Design a tilting cradle for a drone's GPS module, so that the pilot can set it level for the way he flies. The module measures 17 × 12 × 5 mm, has its lead at one end, and should click in and push out without tools.

The cradle hinges between two soft ears at the drone's tail. With the hinge axis as origin, their inner faces are 6.2 mm to each side, they are 1.4 mm thick, and each has a 3.8 mm hole. Between them, the top of the tail lies 3.2 mm below the axis. From a point 4.5 mm ahead of the axis and 1 mm below it, it rises forward at 38°. A 2.5 × 6 mm self-tapping screw comes in from each side to keep the cradle there. Friction alone holds the angle, and tilting must not undo the screws. It should swing at least 30° forward and aft of level. Vibration is constant and crashes are likely. 3,000 a year are needed.

The module has to click in and the hinge has to rub, so both want an elastic material: moulded TPU.

A 6 mm barrel fills the 12.4 mm between the ears, with a 4.2 mm trunnion at each end. The 3.8 mm holes squeeze the trunnions, and that sets the friction. The trunnions stand 0.2 mm out of the ears, so the screw heads seat on the cradle and turn with it. Their 1.9 mm pilot holes are 7 mm deep for the 6 mm screws.

Above the barrel, two jaws 11.5 mm long stand 11.6 mm apart and grip the 12 mm module. Lips reach 0.4 mm over it. The mouth opens to 12.8 mm with ramps at 25° from upright, so the module doesn't lock on the TPU as it goes in.

A notch at one end lets the lead out, and a window in the 1 mm floor lets a fingernail push the module free. The window is 10 mm wide and runs out through the end wall, so the nail gets under the module's end. A window 6 mm wide would need a pin, and a pin is a tool.

The cradle swings well past 30° aft, and 34° forward: there its lower front edge, 4.9 mm ahead of the axis and 3.6 mm above it, meets the rising top of the tail. That is why the tray's middle sits 4.6 mm aft of the axis. With the tray 1.2 mm further forward, the edge would meet the tail at only 23°.

CAD program (build123d, mm):

```python
"""GPS holder. The module is squeezed between the end walls and two jaws, whose lips close over it; a window in the floor pushes it out."""

from math import radians, sin, tan
from build123d import *

SQUEEZE = 0.4  # by which the soft mounts grip what is pushed into them
DRAFT = 1
GRIP_DRAFT = 0.5  # on faces that grip
TAIL_INNER = 6.2
EAR_R = 3
EAR_HALF = 7.6
GPS_MODULE = (17, 12, 5)
GPS_X, GPS_Z = -4.6, 3.6  # middle of the holder's underside, so far aft that its front edge clears the tail to 34 degrees forward
GPS_HALF, GPS_WALL, GPS_FLOOR, GPS_R = 8.3, 1.2, 1, 1.5
GPS_JAW_L, GPS_LIP, GPS_LAND = 11.5, 0.4, 0.2
GPS_MOUTH, GPS_RAMP = 0.4, 25  # the mouth stands so far clear of the module at each side, and half as far at each end; its ramps don't lock on TPU
GPS_WINDOW, GPS_NOTCH = (5, 10), (9, 3.8)  # the window is wide enough for a fingernail
GPS_WEB = -5.5
TRUNNION_D, TRUNNION_END = 4.2, EAR_HALF + 0.2  # the screws seat on the trunnions, so the ears' squeeze alone sets the friction
GPS_PILOT_D, GPS_PILOT_L = 1.9, 7
MAX = (Align.CENTER, Align.CENTER, Align.MAX)
FAR = 150


def rounded(corners):
    """A face with straight sides through corners (x, y) or (x, y, radius)."""
    if sum(a[0] * b[1] - a[1] * b[0] for a, b in zip(corners, [*corners[1:], corners[0]])) < 0:
        corners = corners[::-1]
    points, turns, edges = [Vector(c[0], c[1]) for c in corners], [], []
    for i, (corner, p) in enumerate(zip(corners, points)):
        r = corner[2] if len(corner) > 2 else 0
        back, on = (points[i - 1] - p).normalized(), (points[(i + 1) % len(points)] - p).normalized()
        half = radians(back.get_angle(on)) / 2
        turns.append((p + back * (r / tan(half)), p + (back + on).normalized() * (r / sin(half) - r), p + on * (r / tan(half))) if r else (p,))
    for turn, following in zip(turns, [*turns[1:], turns[0]]):
        if len(turn) == 3:
            edges.append(Edge.make_three_point_arc(*turn))
        edges.append(Edge.make_line(turn[-1], following[0]))
    return Face(Wire(edges))


def across(face, half=FAR, plane=Plane.XZ):
    """A side view, drawn through to both sides."""
    return Solid.extrude(plane.offset(-half) * face, plane.z_dir * 2 * half)


length, width, floor = GPS_MODULE[0] - SQUEEZE, GPS_MODULE[1] - SQUEEZE, GPS_Z + GPS_FLOOR
top, rear = floor + GPS_MODULE[2], GPS_X - length / 2
lip, side, end = width / 2 - GPS_LIP, GPS_MODULE[1] / 2 + GPS_MOUTH, GPS_MODULE[0] / 2 + GPS_MOUTH - SQUEEZE / 2
tip, ramp = top + GPS_LAND + (side - lip) / tan(radians(GPS_RAMP)), top - (end - length / 2) / tan(radians(GPS_RAMP))
jaw = [(GPS_HALF - 0.2, floor), (width / 2, floor), (width / 2, top), (lip, top), (lip, top + GPS_LAND), (side, tip), (GPS_HALF - 0.4, tip)]
with BuildPart() as holder:
    with BuildSketch(Plane.XY.offset(GPS_Z)):
        with Locations((GPS_X, 0)):
            RectangleRounded(length + 2 * GPS_WALL, 2 * GPS_HALF, GPS_R)
    extrude(amount=top - GPS_Z, taper=DRAFT)
    with BuildSketch(Plane.XY.offset(floor)):
        with Locations((GPS_X, 0)):
            Rectangle(length, 2 * (GPS_HALF - GPS_WALL))
    extrude(amount=top - floor, taper=-GRIP_DRAFT, mode=Mode.SUBTRACT)
    add(Pos(GPS_X, 0) * across(rounded([(length / 2, ramp), (end, top), (-end, top), (-length / 2, ramp)]), GPS_HALF - GPS_WALL - 0.2), mode=Mode.SUBTRACT)
    with BuildSketch(Plane.YZ.offset(GPS_X)):
        add([rounded(jaw), rounded([(-y, z) for y, z in jaw])])
    extrude(amount=GPS_JAW_L / 2, both=True)
    # the notch for its lead, and the window
    with Locations((GPS_X + length / 2, 0, top)):
        Box(4, *GPS_NOTCH, align=MAX, mode=Mode.SUBTRACT)
    with Locations((rear, 0, GPS_Z)):
        Box(*GPS_WINDOW, GPS_FLOOR, align=(Align.MIN, Align.CENTER, Align.MIN), mode=Mode.SUBTRACT)
        Box(GPS_WALL + 1, GPS_WINDOW[1], GPS_FLOOR, align=(Align.MAX, Align.CENTER, Align.MIN), mode=Mode.SUBTRACT)
    # the barrel, with a trunnion and a pilot hole at each end
    with BuildSketch(Plane.XZ):
        Circle(EAR_R)
        add(rounded([(EAR_R, 0), (EAR_R, GPS_Z), (GPS_WEB, GPS_Z), (-EAR_R, 1), (-EAR_R, 0)]))
    extrude(amount=TAIL_INNER, both=True)
    with Locations(Plane.XZ):
        Cylinder(TRUNNION_D / 2, 2 * TRUNNION_END)
    with Locations(Plane.XZ.offset(TRUNNION_END), (-Plane.XZ).offset(TRUNNION_END)):
        Cylinder(GPS_PILOT_D / 2, GPS_PILOT_L, align=MAX, mode=Mode.SUBTRACT)

result = holder.part
```
